This is the hinged upper half of a clamp that holds a surgical scope and must open by hand, past 90°, with no loose pieces. All positions are from the scope's axis. The lower half carries a 3 mm hinge pin 17 mm to one side and 6 mm down, in a fork 6.1 mm wide. The fork runs from 12 mm out to the lower half's outer face at 21.5 mm, and its floor, rounded across the full width, is 14.05 mm down at its lowest. On the other side, an M4 bolt swings on a like pin; its thread runs from 8 to 24 mm up, and its thumb nut is 9.2 mm high with an 8 mm foot. An insulating liner, 18 mm outside and 26.2 mm between its flanges, is glued into the cap, between it and the scope, with lips that rise to 1.5 mm. The nut pulls with up to 400 N. 40 a year are needed.

The cap is a block of 6061-T6, 43 x 26 x 11 mm, whose underside starts at 1.5 mm to leave room for the liner's lips. An 18 mm bore takes the liner. The top at 12.5 mm gives the nut its full thread and leaves 3.5 mm over the bore. If all the load sat on that crown, 400 x 17 / (26 x 3.5² / 6) is about 130 MPa, well below the alloy's yield of some 275.

On one side a 5.9 mm thick eye reaches down into the fork. It is rounded to 4.5 mm about the pin, so the cap folds back about 104°.

On the other side the bolt lies in a 5 mm slot, open outward. With the nut slackened, bolt and nut swing out together and nothing comes off. The nut's 8 mm foot bridges the slot.

It is milled from both ends, then from below.

CAD program (CadQuery, mm):

```python
"""Clamp cap."""

import cadquery as cq

clamp_l = 26
clamp_y = 21.5
clamp_top = 12.5
clamp_gap = 1.5
liner_d = 18
clamp_pin = 3
clamp_pin_y = 17
clamp_pin_z = -6
eye_r = 4.5
eye_w = 5.9
bolt_d = 4
half, end = (2.5, bolt_d / 2 + 0.05 - clamp_pin_y)  # half its width, and its end

piece = (
    cq.Workplane("XY", origin=(0, 0, clamp_gap))
    .box(clamp_l, 2 * clamp_y, clamp_top - clamp_gap, centered=(True, True, False))
    .edges("|X and >Z")
    .fillet(1)
)

eye_bottom = clamp_pin_z - eye_r
eye_top = clamp_top - 2
eye = (
    cq.Workplane("YZ")
    .center(clamp_pin_y, (eye_bottom + eye_top) / 2)
    .slot2D(eye_top - eye_bottom, 2 * eye_r, 90)
    .extrude(eye_w / 2, both=True)
)

liner = cq.Workplane("YZ").circle(liner_d / 2).extrude(clamp_l, both=True)

slot_start = -clamp_y - 5
bolt_slot = (
    cq.Workplane("XY")
    .center(0, (slot_start + end) / 2)
    .slot2D(end - slot_start, 2 * half, 90)
    .extrude(clamp_top)
)

pin_hole = (
    cq.Workplane("YZ")
    .center(clamp_pin_y, clamp_pin_z)
    .circle((clamp_pin + 0.1) / 2)
    .extrude(eye_w, both=True)
)

result = piece.union(eye).cut(liner).cut(bolt_slot).cut(pin_hole)
```
